The camera of an underwater vehicle looks through an acrylic dome, which must be held on the front cap of the pressure hull. From the cap's face, the dome's flange is 122 mm across and 5 mm thick; just above it the dome measures 104.3 mm and narrows. A 3 mm O-ring of 110 mm mean diameter under the flange pushes back with about 2 N/mm, some 700 N. The sea, up to 1 MPa, presses the dome home. The cap is 160 mm across, with everything on a 147 mm circle: six M3 threads at 5° and every 60° on, four M3 screws at 20°, 110°, 200° and 290° that pass on into the hull, and two M4 jack threads at 155° and 335° that must stay reachable. The vehicle runs on 400 V, and its earth path leads from the hull through the screws at 20°, 200° and 290° to the ring, and on through the six M3 screws to the cap; each of these nine heads bears on a serrated washer, 5.5 mm across and 0.45 mm thick. The screw at 110° holds a zinc anode, 16 mm across, on the ring's face. The acrylic must not be overtightened. Sixty are built a year.

Since the sea holds the dome on, the ring only has to keep the O-ring squeezed. It has a recess 122.8 mm across and 5.1 to 5.15 mm deep, so that the screws tighten metal on metal and not on the acrylic. A recess of 5 mm would do so only for a flange of 5 mm or less: one 0.1 mm thicker would keep the ring off the cap and take the screws' pull. The dome must be ordered with a flange of 5 ± 0.1 mm. It can then lift by 0.25 mm at most, which leaves the seal 0.35 mm of its 0.6 mm squeeze until the sea presses the dome home.

A 3.9 mm lip covers the flange, with a 105 mm bore just clear of the dome. The seal's 2 N/mm acts 6.4 mm from the lip's root and bends it with about 5 MPa.

Six M3 heads, 3 mm high, sit on their washers in counterbores 3.5 mm deep. The four hull screws pass through plain holes, and two 4.5 mm holes leave the jack threads open, so the cap comes off with its dome still sealed.

The ring is 9 mm thick and 160 mm across, to match the cap. It is turned from hollow 6061-T6 bar, then drilled and anodised. Anodising insulates, so the floors of the six counterbores and a 6 mm spot round each hole at 20°, 200° and 290° are masked from it, to keep the earth path whole.

The model, in CadQuery:

```python
"""Dome ring."""

import math
import cadquery as cq

CLEAR = {2: 2.4, 2.5: 2.9, 3: 3.4, 4: 4.5, 5: 5.5, 6: 6.6}
COUNTERBORE = {3: 6, 4: 7.5, 5: 9, 6: 11}
FLANGE_R = 80
RING_T = 9
RING_BORE_R = 52.5
HULL_PCD = 147
RING_SCREWS, CAP_SCREWS, JACK_HOLES = range(5, 360, 60), (110, 20, 200, 290), (155, 335)  # from port, over the top
DOME_FLANGE_R = 61
RECESS_DEPTH = 5.1  # 5.15 at most; a dome flange of 5 ± 0.1 then never takes the screws' pull
BOND_SINK = 3.5


def polar(r, angle):
    return r * math.cos(math.radians(angle)), r * math.sin(math.radians(angle))


def ring(pcd, angles):
    return [polar(pcd / 2, a) for a in angles]


flange = (
    cq.Workplane("XY")
    .circle(FLANGE_R)
    .circle(RING_BORE_R)
    .extrude(RING_T)
    .cut(cq.Workplane("XY").circle(DOME_FLANGE_R + 0.4).extrude(RECESS_DEPTH))
)
flange = flange.faces("<Z").edges().chamfer(0.4)
flange = flange.faces(">Z").edges(cq.selectors.RadiusNthSelector(0)).chamfer(0.4)
flange = flange.faces(">Z").edges(cq.selectors.RadiusNthSelector(-1)).chamfer(0.6)

flange = (
    flange.faces(">Z").workplane(origin=(0, 0, RING_T))
    .pushPoints(ring(HULL_PCD, RING_SCREWS))
    .cboreHole(CLEAR[3], COUNTERBORE[3], BOND_SINK)
)
for d, angles in ((CLEAR[3], CAP_SCREWS), (CLEAR[4], JACK_HOLES)):
    flange = (
        flange.faces(">Z").workplane(origin=(0, 0, RING_T))
        .pushPoints(ring(HULL_PCD, angles))
        .hole(d)
    )

result = flange
```
